A curtain robot drives itself along a rod or track with one roller pressed up from below. This part is the roller's gripping surface. Datum: the roller's middle, on its axis.

- Runs on round rods of 8 to 40 mm, which cross the roller and must centre themselves, and on flat tracks from 7 mm wide to wider than the roller.
- The roller turns at 80 rpm; a rod needs 100 mm/s.
- Pressed on with up to 51 N; drives with up to 15 N.
- The nylon hub has two rims 27.4 mm across, with inner faces at ±16. Between them its floor is 21.2 across from −12.6 to 9.6, and rises to 25.4 across at −14.6 and 12.6. Two opposite ribs, 2.4 wide, stand 0.5 above the floor.
- The housing leaves a space 29 mm across.
- Indoor use. 100,000 a year.

Grip on bare metal or painted rods asks for a soft, high-friction skin, so the tread is TPE, moulded straight over the hub. It fills the space between the rims and flows round the two ribs, which lock it against turning.

The speed sets the waist: 100 mm/s at 80 rpm needs about 24 mm diameter. From there the surface rises to 28 mm near both ends, along an arc of (14² + 2²) / (2 × 2) = 50 mm radius. The thickest rod has a radius of 20 mm, so every rod settles at the waist.

The 28 mm lands stand 0.3 mm proud of the hub's rims, so a track wider than the roller bears on rubber and not on nylon. The skin is 1.4 mm thick at the waist and 0.9 mm over the ribs. The lands leave 0.5 mm to the housing.

The model, in OpenSCAD:

```openscad
// Roller tread.

$fn = 96;

WHEEL_R = 14;
WAIST_R = 12;
WHEEL_L = 34;
WHEEL_LAND = 3;
HUB_R = 10.6;
// the tread stands proud of the hub's rims, so that tracks of any width bear on it;
// its bed rises toward both ends, where the hub holds magnets (front) and a bearing (rear)
TREAD_L = 32;
RIM_R = 13.7;
BED_R = 12.7;
BED_STEPS = [-14.6, -12.6, 9.6, 12.6];

// Half section of the whole drive roller, about z, which points to the robot's rear.
module roller_outline() {
    end = WHEEL_L / 2;
    edge = TREAD_L / 2;
    rim = [[WHEEL_R, end - WHEEL_LAND], [WHEEL_R, edge - 0.5], [RIM_R, edge], [RIM_R, end], [0, end]];

    // the waist's arc, through both lands' inner edges
    half = end - WHEEL_LAND;
    depth = WHEEL_R - WAIST_R;
    arc_r = (half * half + depth * depth) / (2 * depth);
    arc_a = asin(half / arc_r);
    steps = 16;

    polygon(concat(
        rim,
        [for (i = [len(rim) - 1 : -1 : 0]) [rim[i][0], -rim[i][1]]],
        [for (i = [1 - steps : steps - 1])
            let (a = arc_a * i / steps)
            [WAIST_R + arc_r * (1 - cos(a)), arc_r * sin(a)]]
    ));
}

// Half section of the groove of the hub that the tread fills.
module tread_bed() {
    polygon([
        [WHEEL_R + 1, -TREAD_L / 2],
        [WHEEL_R + 1, TREAD_L / 2],
        [BED_R, TREAD_L / 2],
        [BED_R, BED_STEPS[3]],
        [HUB_R, BED_STEPS[2]],
        [HUB_R, BED_STEPS[1]],
        [BED_R, BED_STEPS[0]],
        [BED_R, -TREAD_L / 2]
    ]);
}

difference() {
    rotate_extrude()
        intersection() {
            roller_outline();
            tread_bed();
        }
    // two keys lock it against turning
    cube([2 * HUB_R + 1, 2.4, WHEEL_L], center = true);
}
```
